A multicopter's positioning antenna contains its compass, which must sit far above the power leads on the deck. Datum: the mast's centre on the deck, y toward the rear. 60 a year.

- Deck: 1.5 mm aluminium, with M3 threads at x = ±15 and a 4.2 mm hole at y = −9.
- Antenna: 62 mm across, 14 mm high, 38 g. A 6.7 mm spigot, 4 mm long, projects below its centre. Two 2.9 mm tapping screws go down through it at y = 15 and y = −19.
- The domed lid leaves 101 mm above the deck at the antenna's outer edge.
- It must be impossible to fit the antenna facing the wrong way.
- Nothing magnetic near the compass.
- Vibration, and landing shocks taken as 10 g.

Height is worth having, because the compass reads better away from the leads. With the 14 mm antenna on top, 80 mm uses most of the room and leaves 7 mm under the lid.

PA12 isn't magnetic, and at 60 a year printing needs no mould. The column is a 10 mm tube with a 7 mm bore, which also receives the antenna's spigot. At 10 g the antenna pushes with 3.7 N near the top: about 0.3 N m on 75 mm³, or 4 MPa.

Heading is fixed at both ends. Two screws alone would let the foot go on either way round, so a 4 mm peg at y = −9 enters the deck's hole and allows one position. At the top, two arms of unequal length carry the screw bosses, so the antenna fits one way only.

The foot is 3 mm thick and flares into the column through a cone, which avoids a sharp root. The bosses are 7 mm across with 2.3 mm pilot holes.

CAD program (build123d, mm):

```python
"""Antenna mast. A peg in the deck and two unequal arms leave the compass one heading only."""

from build123d import *

CLEAR = {3: 3.4, 4: 4.5}  # ISO 273 clearance holes
PLATE_T = 1.5
FOOT_T, FOOT_SCREW_X = 3, 15  # the foot's thickness, and its screws' distance from the centre
POST_L = 80
RIB_BOSS_D = 7
RIB_PILOT = 2.3
ANTENNA_SCREW_Y = (15, -19)
MAST_D, MAST_BORE, MAST_PEG_D, MAST_PEG_Y = 10, 7, 4, -9
UP, DOWN = (Align.CENTER, Align.CENTER, Align.MIN), (Align.CENTER, Align.CENTER, Align.MAX)
CUT = Mode.SUBTRACT


def rod(d, start, end, end_d=None, mode=Mode.ADD):
    """Adds or cuts a round between two points, tapered if end_d is given."""
    way = Vector(end) - Vector(start)
    with Locations(Plane(start, z_dir=way)):
        if end_d is None:
            Cylinder(d / 2, way.length, align=UP, mode=mode)
        else:
            Cone(d / 2, end_d / 2, way.length, align=UP, mode=mode)


def disc(d, z0, z1, end_d=None, mode=Mode.ADD):
    rod(d, (0, 0, z0), (0, 0, z1), end_d, mode)


def foot():
    """Adds a foot that two screws hold on the deck."""
    with BuildSketch() as sole:
        SlotCenterToCenter(2 * FOOT_SCREW_X, 9)
        Circle(9)
        with GridLocations(2 * FOOT_SCREW_X, 1, 2, 1):
            Circle(CLEAR[3] / 2, mode=CUT)
    extrude(sole.sketch, FOOT_T)
    disc(16, FOOT_T, 4 * FOOT_T, MAST_D)


with BuildPart() as mast:
    foot()
    with BuildSketch():
        SlotCenterPoint((0, MAST_PEG_Y / 2), (0, MAST_PEG_Y), MAST_PEG_D + 3)
    extrude(amount=FOOT_T)
    rod(MAST_PEG_D, (0, MAST_PEG_Y, 0), (0, MAST_PEG_Y, -2 * PLATE_T))
    disc(MAST_D, 0, POST_L)
    with BuildSketch(Plane.XY.offset(POST_L)):
        SlotCenterPoint((0, sum(ANTENNA_SCREW_Y) / 2), (0, ANTENNA_SCREW_Y[0]), MAST_D + 2)
    extrude(amount=-FOOT_T)
    with Locations([(0, y, POST_L) for y in ANTENNA_SCREW_Y]):
        Cylinder(RIB_BOSS_D / 2, 8, align=DOWN)
        Cylinder(RIB_PILOT / 2, 8, align=DOWN, mode=CUT)
    disc(MAST_BORE, 0, POST_L, mode=CUT)

result = mast.part
```
